Crop liquid falls onto a spinning rotor that throws it out as droplets. This is the rotor's lower half, which takes the drive and does the splitting.

Datum is the lower end of the motor's shaft, up positive. The shaft is 6 mm in diameter with a flat 2.5 mm from its axis, 8 mm long, and has an M3 thread in its end. The liquid comes down round the shaft from a fixed neck, 15.6 mm inside and 19.6 outside, whose mouth is at 5.5 mm. The upper half is a ring, flat below, 64 mm outside and 24.4 inside. Its underside belongs at 2.5 mm, and it will be welded to your part.

Speeds: 12,000 rpm up to 4.7 L/min, 7,000 rpm at 8 L/min, with 0.1 N m of torque. The liquids include herbicides and foliar fertiliser. Quantity: 40,000 a year, two per machine.

At 12,000 rpm the rim runs at 40 m/s, so the part should be light, true and alike from piece to piece. Acetal, injection moulded, gives that and wears little under the liquid.

A 2 mm plate of 64 mm matches the upper ring. Its 10.5 mm hub stands inside the fixed neck without touching, and has a D-shaped bore that takes the torque on the shaft's flat. The shaft's end rests on a 2.5 mm floor, and an M3 screw from below holds it there.

Twelve radial ribs, 3 mm high, bring the liquid up to speed. Their tops lie at 2.5 mm, where the upper ring is welded on. Near the rim 36 small teeth split the film into threads. They are 2.5 mm high, so a 0.5 mm slit stays open above them and the weld touches only the ribs.

Ribs that end flat at the ring's final height would leave the weld nothing to melt: it would sink the ring some 0.1 mm into them and narrow the slit by a fifth. So each rib has a pointed ridge along its top, 0.5 mm high and 0.6 mm wide at its foot, which melts as the ring comes down to 2.5 mm. The ridge is steep because acetal takes much heat to melt and sets again quickly.

CAD program (CadQuery, mm):

```python
"""Lower disc. Ribs lead the liquid out to a ring of teeth that split it.
Here z = 0 is the plate's underside; the brief's datum, the shaft's lower end, is at z = 2.5."""

from math import radians, tan
import cadquery as cq

DRAFT = 1  # degrees, on moulded and die-cast walls
CLEAR = {3: 3.4, 4: 4.5, 5: 5.5, 6: 6.6}  # clearance holes
DISC_D = 64


def lean(length, angle=DRAFT):
    return abs(length) * tan(radians(angle))


def post(d, z0, z1, slope=0):
    """A round post from z0 to z1, its wall leaning in by slope."""
    return (
        cq.Workplane("XZ")
        .polyline([(0, z0), (d / 2, z0), (d / 2 - lean(z1 - z0, slope), z1), (0, z1)])
        .close()
        .revolve(360, (0, 0), (0, 1))
    )


def shaft_flat(d, flat, z0, z1, slope=0):
    """A D-shaped post, its flat facing +x."""
    keep = (
        cq.Workplane("XZ")
        .polyline([(-d, z0), (flat, z0), (flat - lean(z1 - z0, slope), z1), (-d, z1)])
        .close()
        .extrude(d, both=True)
    )
    return post(d, z0, z1, slope).intersect(keep)


ribs = (
    cq.Workplane("XY", origin=(0, 0, 2))
    .polarArray(20, 0, 360, 12)
    .rect(13, 1.4)
    .extrude(3, taper=DRAFT)
)
# ridge that melts as the upper ring is welded on, down to z = 5
ridges = (
    cq.Workplane("XY", origin=(0, 0, 5))
    .polarArray(20, 0, 360, 12)
    .rect(12, 0.6)
    .extrude(0.5, taper=30)
)
teeth = (
    cq.Workplane("XY", origin=(0, 0, 2))
    .polarArray(DISC_D / 2 - 2.5, 5, 360, 36)
    .polygon(4, 2.6)
    .extrude(2.5, taper=3)
)

result = (
    post(DISC_D, 0, 2, slope=3)
    .union(post(10.5, 2, 9, slope=DRAFT))
    .union(ribs)
    .union(ridges)
    .union(teeth)
    .cut(shaft_flat(6.05, 2.53, 2.5, 9, slope=-0.5))
    .cut(post(CLEAR[3], 0, 3, slope=-DRAFT))
)
```
